A signal lamp on a robot's elbow shows that the arm is live, and must be seen past the housing's side. Distances run sideways from the housing's centreline.

- The housing's top has a flat pad, 30 mm wide at the centreline, that narrows to 28.2 mm at its end, at 52 mm. It has two M5 threads, at 10 and 36 mm.
- The lamp's centre is at 110 mm, in line with the threads. It has an M16 × 1 stem with 14 mm of thread, a 26 mm body above and a 19 mm nut, 3 mm thick, below.
- Someone may pull themselves up by the lamp: 200 N downward.
- The arm swings at up to 197°/s; the lamp weighs 44 g.
- Cement dust, indoors.
- 600 a year.

The hand's pull decides this part; the lamp's own weight hardly counts. Pad and lamp seat are level, so a flat strip does the job: S355, laser-cut, with no bend.

The strip is 28 mm wide, which covers the 26 mm lamp and stays within the pad. It is 126 mm long, and 5 mm thick. The pull acts 110 − 52 = 58 mm beyond the pad's edge: 200 × 58 = 11.6 N m. The section modulus is 28 × 5² / 6 = 117 mm³, so the stress is about 100 MPa, well under 355.

Five millimetres also leaves 9 mm of the lamp's thread for its 3 mm nut. The lamp's hole is 16.4 mm, and the two screw holes are 5.5 mm. Corners are rounded to 6 mm, since people reach past them. Powder coating keeps off rust.

The part in CadQuery (millimetres):

```python
"""Lamp bracket."""

import cadquery as cq

CLEARANCE = 5.5  # M5
LAMP_T = 5
LAMP_AT = (186, 110)
LAMP_SCREWS = [(LAMP_AT[0], y) for y in (10, 36)]

bracket = (
    cq.Workplane("XY")
    .center(LAMP_AT[0], LAMP_AT[1] / 2 + 8)
    .rect(28, LAMP_AT[1] + 16)
    .extrude(LAMP_T)
    .edges("|Z")
    .fillet(6)
)
bracket = bracket.cut(
    cq.Workplane("XY").pushPoints(LAMP_SCREWS).circle(CLEARANCE / 2).extrude(LAMP_T)
)
bracket = bracket.cut(
    cq.Workplane("XY").pushPoints([LAMP_AT]).circle(16.4 / 2).extrude(LAMP_T)
)

result = bracket
```
